All supplies enter the robot's base through one removable panel at its back. Heights count from the base's foot, sideways from its middle, left positive. The base has an opening 250 mm wide, from 45 to 200 high, in a milled seat 302 mm wide, from 22 to 219 high. A 3 mm rubber gasket lies between and must be squeezed evenly to 2.4 mm.

The panel carries, from outside:
- power socket at (0, 122): cutout 35 x 112, M4 screws at ±16, ±65
- signal socket at (-54, 122): cutout 35 x 82, M4 at ±16, ±51.5
- battery box at (78, 140): cutout 77 x 77, M4 at ±45, ±30
- air union at (78, 68), M16 thread

Nobody can reach behind it once it is on. Coolant mist, IP54. 1,500 a year.

An even squeeze on the gasket needs a stiff sheet and close screws. I use 4 mm S235, 296 x 191 mm, which stays 3 mm inside the seat all round. Fourteen M6 screws hold it: five along the top and five along the bottom at 69 mm pitch, and two more on each side. All lie outside the opening, on solid metal.

Since nobody reaches behind, loose nuts are out. The twelve M4 holes for the sockets and battery box are tapped in the sheet itself, and 4 mm gives them 5.7 turns of thread. The air union gets a plain 16.6 mm hole for its own nut.

The laser cuts the outline, cutouts and screw holes in one go, so it needs no press tool. The M4 holes are then drilled and tapped, the sheet is tumbled to take off sharp edges, and it is powder coated with the threads masked.

The part in FreeCAD (millimetres):

```python
"""Connector panel. x runs to the left and y up, from the middle of the base's foot; the outer face is at z = 0, and z runs into the base."""

import FreeCAD as App
import Part
from FreeCAD import Vector

CLEARANCE = {4: 4.5, 5: 5.5, 6: 6.6, 8: 9, 10: 11, 12: 13.5, 20: 24}


def grid(us, vs):
    return [(u, v) for u in us for v in vs]


def oblong(u0, u1, v0, v1, radius, start, end):
    box = Part.makeBox(u1 - u0, v1 - v0, end - start, Vector(u0, v0, start))
    uprights = [e for e in box.Edges if abs(e.CenterOfMass.z - (start + end) / 2) < 0.001]
    return box.makeFillet(radius, uprights)


PANEL_SHEET, UNION_HOLE = 4, 16.6
PANEL_BOLTS = grid(range(-138, 139, 69), (35, 208)) + grid((-138, 138), (93, 150))  # between its screws the panel bows by less than 0.1
POWER_SOCKET, SIGNAL_SOCKET, BATTERY, AIR_INLET = (0, 122), (-54, 122), (78, 140), (78, 68)
POWER = ((35, 112), grid((-16, 16), (-65, 65)))
SIGNAL = ((35, 82), grid((-16, 16), (-51.5, 51.5)))
SOCKETS = {POWER_SOCKET: POWER, SIGNAL_SOCKET: SIGNAL}
BATTERY_CUTOUT, BATTERY_FIXING = (77, 77), grid((-45, 45), (-30, 30))
SOCKET_BOLTS = ([(x + u, y + v) for (x, y), (cutout, fixing) in SOCKETS.items() for u, v in fixing]
                + [(BATTERY[0] + u, BATTERY[1] + v) for u, v in BATTERY_FIXING])


def disc(d, centre):
    return Part.makeCylinder(d / 2, PANEL_SHEET + 2, Vector(*centre, -1))


def centred(size, centre, radius=2):
    return oblong(centre[0] - size[0] / 2, centre[0] + size[0] / 2, centre[1] - size[1] / 2, centre[1] + size[1] / 2, radius, -1, PANEL_SHEET + 1)


panel = oblong(-148, 148, 25, 216, 10, 0, PANEL_SHEET)
openings = [disc(CLEARANCE[6], s) for s in PANEL_BOLTS]
openings += [centred(cutout, s) for s, (cutout, fixing) in SOCKETS.items()]
openings += [centred(BATTERY_CUTOUT, BATTERY), disc(UNION_HOLE, AIR_INLET)]
openings += [disc(4, s) for s in SOCKET_BOLTS]  # tapped M4

result = panel.cut(openings)
Part.show(result)
```
